- The foot's body on a magnetic walking robot. It lets the magnet below turn freely, and holds it when pulled.
- Datum: the post's lower face, which rests on a plastic thrust washer 16 mm across.
- The ankle bracket's web, 22 mm wide and 2.5 mm thick, lies on top at 14.5 mm. It has two countersunk M2.5 holes, 7.4 mm either side of centre, for screws 8 mm long.
- Inside goes a plastic bush, 9.58 mm across and 8 mm long, pressed in from above, its lower end at 1.5 mm.
- A pin of 6.85 mm runs in the bush. Its head, 9 mm across, fills the height from 9.7 to 14 mm and has a 2 mm cross hole at 11.85 mm. A wire must reach that hole from outside.
- Loads: 88 N downward on the pin, 0.85 N m tipping about the line through the two screws.
- Twelve a year.

Everything here is round and concentric, so the post is turned from 6061-T6 bar, 20 mm across. Outside and bush seat are cut in one chucking, which keeps the pin true to the post.

The seat is 9.5 mm across, 0.08 mm under the bush for a press fit, and 13 mm deep. It leaves a 1.5 mm ledge with a 7.5 mm hole, which clears the pin. The magnet's pull reaches this ledge through the pin's head and the bush: 88/(π × 9.5 × 1.5) = 2 MPa in shear. The head ends 0.5 mm below the bracket, so it turns freely.

Two M2.5 holes are tapped 7 mm deep from the top; the screws enter 5.5 mm. They sit in the middle of the ring between seat and outside, with about 1.4 mm of metal on either side. Tipping adds 850/9.7/2 = 44 N to each screw.

One 2.5 mm hole through the wall at 11.85 mm lets the wire in to lock the pin.

CAD program (build123d, mm):

```python
"""Foot post."""

from build123d import *

ANKLE_Z = 42
M25 = 2.5
SHORT_FORK = 21  # back of the web to the axis
MAGNET_T = 6
THRUST_T = 0.5
BUSH_SEAT = 9.5
BUSH_L = 8
POST_D, POST_Z = 20, MAGNET_T + THRUST_T
POST_L = ANKLE_Z - SHORT_FORK - POST_Z
POST_LEDGE, POST_BORE = 1.5, 7.5  # the bush stands on the ledge
POST_SCREW_R, POST_THREAD = 7.4, 7
PIN_HEAD_T = 4.3
PIN_FLOAT = 0.2
PIN_L = THRUST_T + POST_LEDGE + BUSH_L + PIN_FLOAT
TOMMY_WAY = 2.5
TOMMY_Z = MAGNET_T + PIN_L + PIN_HEAD_T / 2
LOW = (Align.CENTER, Align.CENTER, Align.MIN)
CUT = Mode.SUBTRACT
POST_HOLES = [(0, -POST_SCREW_R), (0, POST_SCREW_R)]

with BuildPart() as post:
    Cylinder(POST_D / 2, POST_L, align=LOW)
    with Locations((0, 0, POST_L)):
        CounterBoreHole(POST_BORE / 2, BUSH_SEAT / 2, POST_L - POST_LEDGE)
    rims = post.edges().filter_by(GeomType.CIRCLE).group_by(Axis.Z)
    chamfer([*rims[0], *rims[-1]], 0.3)
    with Locations(*[(x, y, POST_L) for x, y in POST_HOLES]):
        Hole(M25 / 2, POST_THREAD)
        Hole((M25 - 0.45) / 2, POST_THREAD + 1.5)
    with Locations(Location((0, 0, TOMMY_Z - POST_Z), (0, -90, 0))):
        Cylinder(TOMMY_WAY / 2, POST_D, align=LOW, mode=CUT)

result = post.part
```
